We need a wheel rim for a small indoor robot, 10,000 a year. It carries a rubber tyre and pushes onto a gearbox shaft by hand, so that a school can change it.

Measure from the wheel's mid-plane, outward positive, in mm.
- Shaft: 5.4 across with two flats 3.7 apart at its shoulder, drafted 0.6° a side to 5.25 and 3.55 at its tip. Its shoulder is at -17.5 and its tip at -10.4.
- Tyre: 66 outside, 26 wide, side walls 2.4 thick. Unstretched, its beads measure 48.1 inside, stepping to 50.9 over the outer 1.3 of each side. It must be stretched about 2% to stay on.
- Nothing may stand out past the tyre's outer face at +13.

Design load: 18 N upward at the tyre's middle, and 0.08 N m when the motor stalls. It should look like a car wheel.

The tyre fixes the barrel. Seats of 49.2 mm stretch the 48.1 beads by 2.3%, and 52 mm flanges stretch the outer step by 2.2%. Between the seats the barrel drops into a well, so its wall stays near 1.4 mm. The channel is an undercut, which two mould slides form; ABS moulds cleanly at this wall and is tough enough for knocks.

Five spokes, 2.7 thick, span the outer side and stay 1.7 inside the tyre's face. A rib about 1.4 thick behind each one carries the side bending into the hub without a thick spoke that would sink. The spokes' tapered ends lean away from the barrel toward the outer face, so they start inside its wall, at a radius of 24. Spokes 0.3 shorter would leave a slit up to 0.18 wide and 1 deep at the outer face, too thin for the mould's steel.

The hub reaches back to the shaft's shoulder. Its socket is 7.5 deep for 7.1 of shaft, so the shoulder seats first. Four small crush ribs stand about 0.1 into the space of the flats. They take up moulding tolerance and give a firm push fit without a screw. For that the walls must stay clear of the shaft: the socket is 5.48 across and 3.78 between its flats at its mouth, 0.08 more than the shaft, so a shaft 0.05 oversize still has 0.03 to spare. In a socket 0.02 smaller than the shaft, it would bind on the tapered walls some 3 mm before the shoulder seats. At least 2.18 mm of hub surrounds the shaft's round sides.

The model, in CadQuery:

```python
"""Rim. Z points outward from the wheel's mid-plane; only shoulder_z and shaft_end count from the gearbox's middle, at -29."""

import math
import cadquery as cq

tyre_width = 26
rim_r, seat_r, well_r, rim_wall, flange_width, ledge_z = 26, 24.6, 22.1, 1.4, 1.3, 8.6
spokes, spoke_top, spoke_tip, spoke_root_r, spoke_fillet = 5, 11.3, 6, 10.6, 3
dish_d, dish_depth, cap_d, hub_d, hub_out, rib = 18, 2.2, 9.6, 10, 4.5, 1.4
box_draft = 0.6
shoulder_z = 11.5
shaft_d = 5.4
shaft_flats = 3.7
shaft_end = 18.6
shaft_play = 0.08  # the socket's walls clear the shaft, so that only the crush ribs grip it
crush_rib_d, crush_rib_bite = 0.7, 0.1


def slope(degrees):
    return math.tan(math.radians(degrees))


def polar(r, degrees):
    return r * math.cos(math.radians(degrees)), r * math.sin(math.radians(degrees))


def turned(profile):
    """A solid of revolution about Z from its (r, z) corners."""
    return cq.Workplane("XZ").polyline(profile).close().revolve(360, (0, 0), (0, 1))


def post(x, y, d, z0, z1, draft=box_draft):
    """A round boss or core pin that is d across at z0 and narrows toward z1."""
    small = d / 2 - abs(z1 - z0) * slope(draft)
    return turned([(0, z0), (d / 2, z0), (small, z1), (0, z1)]).translate((x, y, 0))


def flatted(d, flats):
    return cq.Sketch().circle(d / 2).rect(flats, d, mode="i").clean()


def rim_outside():
    """Half of the barrel's outside, from the face to the middle: flange, bead seat and well."""
    face = tyre_width / 2
    return [(rim_r - 0.4, face), (rim_r, face - 0.4), (rim_r, face - flange_width + 0.1), (seat_r, face - flange_width), (seat_r, ledge_z - rim_wall + 0.2), (well_r, ledge_z - rim_wall)]


def rim_inside():
    face = tyre_width / 2
    return [(seat_r - 0.7, face), (seat_r - 1.1, face - 0.5), (seat_r - rim_wall, ledge_z)]


def star():
    """Five spokes that taper toward the rim, with round roots."""
    tip_r = seat_r - 0.6  # inside the barrel's wall, so that the tapered ends leave no slit
    corners, half = [], math.degrees(spoke_tip / 2 / tip_r)
    for k in range(spokes):
        a = 90 + k * 360 / spokes
        corners += [polar(tip_r, a - half), polar(tip_r, a + half), polar(spoke_root_r, a + 180 / spokes)]
    reach = spoke_root_r + 1
    roots = cq.selectors.BoxSelector((-reach, -reach, -1), (reach, reach, 1))
    return cq.Sketch().polygon(corners + corners[:1]).vertices(roots).fillet(spoke_fillet).reset()


def rim_face():
    """Spokes with the dished centre, its cap and five dummy wheel nuts."""
    floor = spoke_top - dish_depth
    part = (
        cq.Workplane("XY", origin=(0, 0, ledge_z))
        .placeSketch(star())
        .extrude(spoke_top - ledge_z, taper=6)
        .cut(post(0, 0, dish_d, spoke_top, floor, 35))
        .union(turned([(0, floor), (cap_d / 2, floor), (cap_d / 2 - 0.2, spoke_top - 0.7), (cap_d / 2 - 0.9, spoke_top - 0.2), (0, spoke_top)]))
    )
    for k in range(spokes):
        part = part.union(post(*polar(6.2, 90 + k * 360 / spokes), 1.6, floor, floor + 0.9, 10))
    return part


def rim_back():
    """The hub, with a rib behind each spoke."""
    end = -tyre_width / 2 - hub_out
    part = post(0, 0, hub_d + 0.4, ledge_z, end).union(post(0, 0, dish_d, ledge_z, ledge_z - 1.4, 35))
    web = (
        cq.Workplane("XZ", origin=(0, well_r - 0.6, 0))
        .polyline([(-rib / 2 - 0.1, ledge_z), (rib / 2 + 0.1, ledge_z), (rib / 2 - 0.1, 0), (-rib / 2 + 0.1, 0)])
        .close()
        .extrude(well_r - 0.6 - hub_d / 2 + 0.5)
    )
    for k in range(spokes):
        part = part.union(web.rotate((0, 0, 0), (0, 0, 1), k * 360 / spokes))
    return part


def rim_socket():
    """Takes the 5.4 mm gearmotor shaft with its two flats, on four crush ribs; a core hole runs on behind it."""
    end, depth = -tyre_width / 2 - hub_out, shaft_end - shoulder_z + 0.4
    part = (
        cq.Workplane("XY", origin=(0, 0, end))
        .placeSketch(flatted(shaft_d + shaft_play, shaft_flats + shaft_play))
        .extrude(depth, taper=box_draft)
    )
    rib_x = (shaft_flats + crush_rib_d - 2 * crush_rib_bite) / 2
    for x in (-rib_x, rib_x):
        for y in (-1, 1):
            centres = [(x * 1.1, y, end + 0.3)]
            centres += [(x - math.copysign(z * slope(box_draft), x), y, end + z) for z in (1, depth)]
            circles = [cq.Wire.makeCircle(crush_rib_d / 2, cq.Vector(*c), cq.Vector(0, 0, 1)) for c in centres]
            part = part.cut(cq.Workplane(obj=cq.Solid.makeLoft(circles, True)))
    return part.union(post(0, 0, 3.3, end + depth, ledge_z))


outside, inside = rim_outside(), rim_inside()
result = (
    turned(outside + [(r, -z) for r, z in reversed(outside)] + [(r, -z) for r, z in inside] + [(well_r - rim_wall + 0.15, -ledge_z), (well_r - rim_wall - 0.15, ledge_z)] + inside[::-1])
    .union(rim_face())
    .union(rim_back())
    .cut(rim_socket())
)
```
